Inner lining for the rear wall of a container's battery room. It covers the wall's rock wool toward the room, where cooled air circulates, and leaves two explosion vents free.

Measure along the wall from the partition's lining, and upward from the floor.

- The lining runs from the partition to the end wall's lining at 5796 mm, and from the floor to the top rail's underside at 2515 mm.
- Behind it, in one plane, are the inner faces of three posts, at 0 to 27, 2854 to 2954 and from 5781 mm, and of the bottom rail, up to 15 mm.
- Two slabs of rock wool, 50 mm thick and 80 kg/m³, fill the bays between the posts. The lining carries them.
- The vents' frames measure 1950 x 1000 mm. Their centres are at 1440.5 and 4367.5 mm, 1785 mm up. They are pushed in from outside, through wool and lining.

Plan for 200 a year.

The lining carries little: 50 mm of wool at 80 kg/m³ weighs 4 kg/m². A flat sheet of 1 mm DC01 is enough, and the wool glued to its back steadies it.

It is 5796 x 2515 mm, too wide for one coil, so it is butt welded from strips and treated as one sheet. All outlines are cut by laser, without folds.

Post and rail faces lie in one plane, so the flat sheet rests on all of them. It laps the posts by 27, 100 and 15 mm and the bottom rail by 15 mm, and is stitch welded to the rail and the first post. The middle post must hold it too, but the sheet runs on over it and has no edge there to weld at. So it has eight 7 mm holes for plug welds on the post's middle line, 2904 mm along the wall and every 300 mm from 200 to 2300 mm up. The back is primed before the wool is glued on, as no paint reaches it later. Paint on the room side follows after welding.

The two openings are 1954 x 1004 mm. That leaves 2 mm round each vent frame, so the frames can be pushed through from outside while the gap to the wool stays small. Between the openings 973 mm of sheet remains, which covers the middle post.

The part in FreeCAD (millimetres):

```python
"""Rear liner."""

import FreeCAD as App
import Part
from FreeCAD import Vector


def span(ends):
    return ends[1] - ends[0]


L = 12192
CORNER_W = 162
INNER = CORNER_W  # inner face of rails and posts
BASE_Z, TOP_Z = (30, 230), (2730, 2870)  # bottom and top rails
WALL_Z = (BASE_Z[1], TOP_Z[0])
ROOM_X = (INNER, L - INNER)
POST_W = 100
FRONT_POSTS = (3680, 6160, 7260, 8894)
REAR_POSTS = (3119, FRONT_POSTS[1], 9087)
REAR_BAY = REAR_POSTS[2] - REAR_POSTS[1] - POST_W
FLOOR = 215
LINER_T = 1
WOOL = 50
PARTITION_X, PARTITION_T = 6180, 2
LINED_X = (PARTITION_X + PARTITION_T + WOOL + LINER_T, ROOM_X[1] - LINER_T)
BLAST_W = 1950
BLAST_H = 1000
BLAST_Z = 2000
BLAST_X = [x + POST_W + REAR_BAY / 2 for x in REAR_POSTS[1:]]
PLUG_X = REAR_POSTS[2] + POST_W / 2 - LINED_X[0]  # middle line of the middle post
PLUG_Z, PLUG_D = range(200, 2301, 300), 7  # holes for plug welds to that post


def window(x, z, w, h, r, depth):
    """A rounded cutter centred on (x, z), from y = -depth to 2 * depth."""
    box = Part.makeBox(w, 3 * depth, h, Vector(x - w / 2, -depth, z - h / 2))
    corners = [e for e in box.Edges if e.BoundBox.YLength > depth]
    return box.makeFillet(r, corners)


length = span(LINED_X)
t = LINER_T
low = FLOOR
vents = [x - LINED_X[0] for x in BLAST_X]

layer = Part.makeBox(length, t, WALL_Z[1] - low)
for x in vents:
    layer = layer.cut(window(x, BLAST_Z - low, BLAST_W + 4, BLAST_H + 4, 2, t))
for z in PLUG_Z:
    layer = layer.cut(Part.makeCylinder(PLUG_D / 2, 3 * t, Vector(PLUG_X, -t, z), Vector(0, 1, 0)))

result = layer
Part.show(result)
```
